- A coloured band across the right half of an instrument's front panel, framing its keypad.
- Datum: on the panel's face, x from the instrument's middle and v up the face from its lower edge, in mm.
- It lies on a flat painted steel cover that starts at x 5.3 and bends away at x 215.
- A matching band on the left cover ends at x 4.7, between v 19 and 71. The two must read as one stripe.
- A keypad sheet on a soft membrane, both 170 x 40 and together 0.55 thick, lies on the same face, centred at x 114.5, v 45. It is centred on its keys, so it may sit slightly off.
- A display frame begins above v 89.
- Wiped daily; splashed with dilute acids, alkalis and brine. No load but fingers.
- 150 a year.

This piece only has to look right, stay down and bear wiping. Polyester film 0.25 mm thick does that, and it can be laser-cut from coloured sheet without a die.

The band runs from v 19 to 71 to continue the left one, and starts square at x 5.3, so that only the 0.6 mm seam of the covers shows. It ends at x 207, 8 mm before the bend, where film would lift. The two outer corners have a radius of 5 mm, because a sharp corner is the first to peel.

The window is 170.2 x 40.2, just 0.1 mm larger all round than the keypad sheet. The sheet goes on first, centred on the keys, and the band is then laid round it. The narrowest strip, above and below the window, is 5.9 mm wide, enough for the adhesive to hold.

The part in FreeCAD (millimetres):

```python
"""Right overlay."""

import FreeCAD as App
import Part
from FreeCAD import Vector

FILM = 0.25
FRONT_SEAM = 5
SEAM = 0.6
BAND, BAND_HALF, BAND_R = (19, 71), 207, 5
KEYPAD = (170, 40)
KEYS_AT = (114.5, 45)

seam = FRONT_SEAM + SEAM / 2
band = Part.makeBox(BAND_HALF - seam, BAND[1] - BAND[0], FILM, Vector(seam, BAND[0], 0))
corners = [
    e for e in band.Edges
    if e.BoundBox.ZLength > FILM / 2 and abs(e.CenterOfMass.x - BAND_HALF) < 1
]
band = band.makeFillet(BAND_R, corners)

length, width = KEYPAD[0] + 0.2, KEYPAD[1] + 0.2
keypad = Part.makeBox(
    length, width, FILM,
    Vector(KEYS_AT[0] - length / 2, KEYS_AT[1] - width / 2, 0),
)
overlay = band.cut(keypad)

result = overlay
Part.show(result)
```
